A pinion sits on the end of a lift's lead screw and has to be clamped down against a bearing. Please design the piece between the pinion and its central M6 screw.

Take the pinion's top face as z 0. The bore there is 15 mm with a 0.5 mm chamfer, and three keyways 5 mm wide reach out to 9.8 mm from the axis. The shaft ends at z −2 and has the M6 thread. Gear tooth roots begin at 17.5 mm radius. A sheet cover lies at z 5, and neither this piece nor the screw's head may touch it.

In an emergency stop the platform tries to lift off, and 1.3 kN passes through this joint. The space is greased and closed. The shop makes 1,200 a year.

All the clamping force must reach the pinion and none the shaft's end. The washer's 14.92 mm pilot is therefore 1.5 mm long, which leaves 0.5 mm above the shaft. The pilot also centres it in the bore.

The keyways set the diameter. At 22 mm, less a 0.5 mm edge chamfer, the face bears out to 10.5 mm radius, so a closed ring remains beyond the keyways, 0.4 mm wide at their corners. Bore chamfer and keyways leave about 116 mm² of contact; 1.3 kN adds 11 MPa there.

Height is short: 5 mm to the cover. The washer is 4 mm thick and countersunk for the M6, whose head ends flush and leaves 1 mm. The countersink is 3.4 mm deep and stays within the disc.

Nothing here slides, so free-cutting steel is enough. It is turned from bar and blackened.

CAD program (build123d, mm):

```python
"""Spindle washer."""

from build123d import *

CLEAR = {3: 3.4, 4: 4.5, 5: 5.5, 6: 6.6}
COUNTERSINK = 2.24  # ISO 10642 head, in diameters
EDGE = 0.5  # lead-in chamfer
SLIP = 0.04  # the pilot's play in the bore, on the radius
SEAT_D = 15
END_M = 6
WASHER_D = 22
WASHER_T = 4
WASHER_PILOT = 1.5
WASHER_PILOT_D = SEAT_D - 2 * SLIP
UPRIGHT = (Align.CENTER, Align.CENTER, Align.MIN)
HANGING = (Align.CENTER, Align.CENTER, Align.MAX)


def rims(part, z, *diameters):
    """The circular edges of these diameters at height z."""
    return [e for e in part.edges().filter_by(GeomType.CIRCLE) if abs(e.arc_center.Z - z) < 1e-4 and any(abs(2 * e.radius - d) < 1e-3 for d in diameters)]


d = WASHER_D
t = WASHER_T
m = END_M
pilot_d = WASHER_PILOT_D
pilot_h = WASHER_PILOT

with BuildPart() as disc:
    Cylinder(d / 2, t, align=UPRIGHT)
    chamfer(disc.edges().filter_by(GeomType.CIRCLE), EDGE)
    if pilot_h:
        Cylinder(pilot_d / 2, pilot_h, align=HANGING)
        chamfer(rims(disc, -pilot_h, pilot_d), EDGE)
    with Locations((0, 0, t)):
        CounterSinkHole(CLEAR[m] / 2, COUNTERSINK * m / 2, counter_sink_angle=90)

result = disc.part
```
